Design the 175 mm long case of a servo motor, 3,000 a year. It holds the stator, sheds about 160 W without a fan and keeps out water. Datum: front face and shaft axis, z rearward, y up.

- Front bell: spigot 102 × 7.5; M5 screws at (53.5, 25.5) and its quarter turns.
- Stator: 95 across, z 11 to 98, entering from the front; 8.1 N m, taken by a 4 mm dowel at z 23 on the +x side.
- Rear bell: spigot 93 × 9; M5 screws on the diagonals, radius 53.5.
- Connector block: flat at y 51 from z 109.5. M4 screws at x ±29, z 116 and 166. At z 141, a 12 mm bush at x 21 and an M4 earth screw at x −25. Wire opening 22 × 18 at x −5, z 146.
- Nameplate, +x side: 3 mm pins at y ±27, z 25.5 and 102.5.
- Inspection plugs 1/16-27, top and bottom, z 103.

A ball-end key passes outside, along the diagonals. Stay within 140 square.

Heat and a constant section point to an extrusion. 6063-T6 conducts well and fills thin fins, and the section needs no draft. I make it 124 square with a 91.5 bore, which leaves metal to turn the seats of 102, 95 and 93. The change from 95 to 93 at z 98 is the stator's stop.

Each side has six fins, 3 mm thick at the root and 2 at the tip, between two rails 1 mm higher than the fins. The rails give the nameplate pins solid metal. Under the fins 6.5 mm of wall remains round the stator. The corners are concave, radius 28.5, to let the key past. They still leave about 3 mm outside the rear M5 threads.

The flat at y 51 leaves 4.5 mm over the 93 bore. The wire opening gets a 1 mm chamfer at the flat, so that no sharp edge meets insulation there. The wires pass its inner edge too, in the 93 bore, which the chamfer alone would leave sharp: I round that edge by 0.5 mm. The block's screw holes stay blind, so water can't follow the threads inside.

The model, in CadQuery:

```python
"""Housing. z = 0 is its front face; stations along the shaft (..._AT, STACK_END) count from the motor's mounting face, BELL_L further forward."""

import math
import cadquery as cq

WIDTH = 124
HALF = WIDTH / 2
CHANNEL_R = 28.5  # the concave corners, along which a ball-end key reaches the mounting bolts
FIN_PITCH, GROOVES = 5.9, 7
FRAME = 108  # frame size, across the roots of the fins
FIN_TIP_AT, FIN_TIP, FIN_ROOT = HALF - 1, 2, 3
BELL_L = 55
ROOM_R = 47
SPIGOT_D, SPIGOT_L = 102, 7.5
TIE_X = 53.5
TIE_Y = 25.5
HOUSING_L = 175
REAR_BORE, STATOR_D = 93, 95
PAD_Y = 51  # the flat under the connector block
WINDOW_X, WINDOW_AT, WINDOW_L, WINDOW_R, WINDOW_DEEP, LEAD_EDGE = (-16, 6), 201, 18, 5.5, 10, 1  # the way for the signal wires
LEAD_ROUND = 0.5  # on the window's inner edge, which the wires pass too
BUSH_X = 21
BUSH_D = 12
BUSH_L = 15
EARTH_X = -25
PLUG_D = 7.9
PLUG_SINK_D = 12
PLUG_SINK = 8.5
PLUG_REAR_AT = 158
STACK_AT, LAMINATIONS, LAMINATION_T = 66, 174, 0.5
STACK_L = LAMINATIONS * LAMINATION_T
STACK_END = STACK_AT + STACK_L
LOCK_PIN_D = 4
LOCK_PIN_AT = 78
LOCK_PIN_TIP = 46.2
LOCK_SINK_D = 5
REAR_TIE_R = 53.5
BLOCK_AT = 196
BLOCK_L = 62
BLOCK_SCREW_X = 29
BLOCK_SCREW_Y = 25
LEG_GAP = 0.5
PLATE_AT = 119
RIVET_ALONG = 77
RIVET_UP = 54
RIVET_D = 3
RIVET_HOLE_L = 7
THREADS = {3: (0.5, 3.4), 4: (0.7, 4.5), 5: (0.8, 5.5), 6: (1, 6.6)}
DRILL_POINT = 140
TIE_TAP, REAR_TIE_TAP, BLOCK_TAP, EARTH_TAP = (5, 15, 18), (5, 13, 16), (4, 8, 9.5), (4, 7.5, 9)


def tan(degrees):
    return math.tan(math.radians(degrees))


TIE_PLACES = [(TIE_X, TIE_Y), (-TIE_Y, TIE_X), (-TIE_X, -TIE_Y), (TIE_Y, -TIE_X)]


def level(y, z, side=1):
    """A plane on the top (or the bottom) of the motor, looking outward."""
    return cq.Workplane(cq.Plane(origin=(0, side * y, z), xDir=(1, 0, 0), normal=(0, side, 0)))


def flank(x, z):
    """A plane on the nameplate's side, looking outward, with x along the shaft."""
    return cq.Workplane(cq.Plane(origin=(x, 0, z), xDir=(0, 0, -1), normal=(1, 0, 0)))


def turned(points):
    """A round piece, from points of its half section as (radius, z)."""
    return cq.Workplane("XZ").polyline(points).close().revolve(360, (0, 0, 0), (0, 1, 0))


def drilled_hole(d, deep):
    return turned([(0, 0), (d / 2, 0), (d / 2, -deep), (0, -deep - d / 2 / tan(DRILL_POINT / 2))])


def tapped_hole(d, thread, deep):
    core = (d - THREADS[d][0]) / 2
    return turned([(0, 0), (d / 2, 0), (d / 2, -thread), (core, -thread), (core, -deep), (0, -deep - core / tan(DRILL_POINT / 2))])


def holes(places, hole):
    """The same hole at each place on a workplane."""
    return places.eachpoint(lambda place: hole.val().moved(place), True)


HOUSING_BORE = [(SPIGOT_D / 2 + 0.5, 0), (SPIGOT_D / 2, 1.4), (SPIGOT_D / 2, SPIGOT_L + 0.5), (STATOR_D / 2 + 0.5, SPIGOT_L + 0.5), (STATOR_D / 2, SPIGOT_L + 2),
                (STATOR_D / 2, STACK_END - BELL_L), (REAR_BORE / 2, STACK_END - BELL_L)]
REAR_MOUTH = [(REAR_BORE / 2, HOUSING_L - 1.4), (REAR_BORE / 2 + 0.5, HOUSING_L)]
LOCK_SINK = HALF - FRAME / 2 + 0.3
PAD_FROM = BLOCK_AT - BLOCK_L / 2 - LEG_GAP - BELL_L


def fin_gaps():
    """The air between the two rails of one side."""
    root, reach = FRAME / 2, GROOVES * FIN_PITCH / 2
    points = [(root, FIN_ROOT / 2 - reach), (HALF + 2, FIN_TIP / 2 - reach - 0.2), (HALF + 2, reach - FIN_TIP / 2 + 0.2), (root, reach - FIN_ROOT / 2)]
    for k in range(1, GROOVES):
        y = reach - k * FIN_PITCH
        points += [(root, y + FIN_ROOT / 2), (FIN_TIP_AT, y + FIN_TIP / 2), (FIN_TIP_AT, y - FIN_TIP / 2), (root, y - FIN_ROOT / 2)]
    gaps = cq.Workplane("XY").polyline(points).close().extrude(HOUSING_L)
    gaps = gaps.edges("|Z").filter(lambda e: abs(e.Center().x - root) < 0.01).fillet(1.2)
    return gaps.edges("|Z").filter(lambda e: abs(e.Center().x - FIN_TIP_AT) < 0.01).fillet(0.7)


def housing_profile():
    """The extrusion, still without its bore."""
    side, middle = HALF - CHANNEL_R, HALF - CHANNEL_R / math.sqrt(2)
    body = (
        cq.Workplane("XY")
        .moveTo(HALF, -side)
        .lineTo(HALF, side).threePointArc((middle, middle), (side, HALF))
        .lineTo(-side, HALF).threePointArc((-middle, middle), (-HALF, side))
        .lineTo(-HALF, -side).threePointArc((-middle, -middle), (-side, -HALF))
        .lineTo(side, -HALF).threePointArc((middle, -middle), (HALF, -side))
        .close()
        .extrude(HOUSING_L)
    )
    gaps = fin_gaps()
    for k in range(4):
        body = body.cut(gaps.rotate((0, 0, 0), (0, 0, 1), 90 * k))
    return (
        body.edges("|Z")
        .filter(lambda e: max(abs(e.Center().x), abs(e.Center().y)) > HALF - 0.01)
        .fillet(0.6)
    )


housing = housing_profile().cut(turned([(0, 0), *HOUSING_BORE, *REAR_MOUTH, (0, HOUSING_L)]))
housing = housing.cut(
    cq.Workplane("XY", origin=(0, PAD_Y, PAD_FROM)).box(WIDTH, HALF, HOUSING_L, centered=(True, False, False))
)

# the window, and its chamfer
window_z = WINDOW_AT - BELL_L
window = (
    cq.Workplane("XY")
    .box(WINDOW_X[1] - WINDOW_X[0], WINDOW_DEEP, WINDOW_L)
    .edges("|Y").fillet(WINDOW_R)
    .translate((sum(WINDOW_X) / 2, PAD_Y - WINDOW_DEEP / 2, window_z))
)


def window_edges(low, high):
    """The edges around the window that lie between two heights."""
    return cq.selectors.BoxSelector(
        (WINDOW_X[0] - 1, low, window_z - WINDOW_L / 2 - 1),
        (WINDOW_X[1] + 1, high, window_z + WINDOW_L / 2 + 1),
        boundingbox=True,
    )


housing = housing.cut(window)
housing = housing.edges(window_edges(PAD_Y - 0.5, PAD_Y + 0.5)).chamfer(LEAD_EDGE)
housing = housing.edges(window_edges(PAD_Y - WINDOW_DEEP + 0.5, REAR_BORE / 2 + 1)).fillet(LEAD_ROUND)

pad = level(PAD_Y, BLOCK_AT - BELL_L)
housing = housing.copyWorkplane(pad).pushPoints([(BUSH_X, 0)]).hole(BUSH_D, BUSH_L)
housing = housing.cut(holes(pad.rarray(2 * BLOCK_SCREW_X, 2 * BLOCK_SCREW_Y, 2, 2), tapped_hole(*BLOCK_TAP)))
housing = housing.cut(holes(pad.pushPoints([(EARTH_X, 0)]), tapped_hole(*EARTH_TAP)))

tie = tapped_hole(*TIE_TAP).rotate((0, 0, 0), (1, 0, 0), 180)
housing = housing.cut(holes(cq.Workplane("XY").pushPoints(TIE_PLACES), tie))
rear = cq.Workplane("XY", origin=(0, 0, HOUSING_L))
housing = housing.cut(holes(rear.polarArray(REAR_TIE_R, 45, 360, 4), tapped_hole(*REAR_TIE_TAP)))

for side in (1, -1):
    housing = (
        housing.copyWorkplane(level(HALF, PLUG_REAR_AT - BELL_L, side))
        .pushPoints([(0, 0)])
        .cboreHole(PLUG_D, PLUG_SINK_D, PLUG_SINK, HALF - ROOM_R + 4)
    )

plate = flank(HALF, PLATE_AT - BELL_L)
housing = housing.cut(holes(plate.rarray(RIVET_ALONG, RIVET_UP, 2, 2), drilled_hole(RIVET_D, RIVET_HOLE_L)))
housing = (
    housing.copyWorkplane(flank(HALF, LOCK_PIN_AT - BELL_L))
    .pushPoints([(0, 0)])
    .cboreHole(LOCK_PIN_D, LOCK_SINK_D, LOCK_SINK, HALF - LOCK_PIN_TIP)
)

result = housing
```
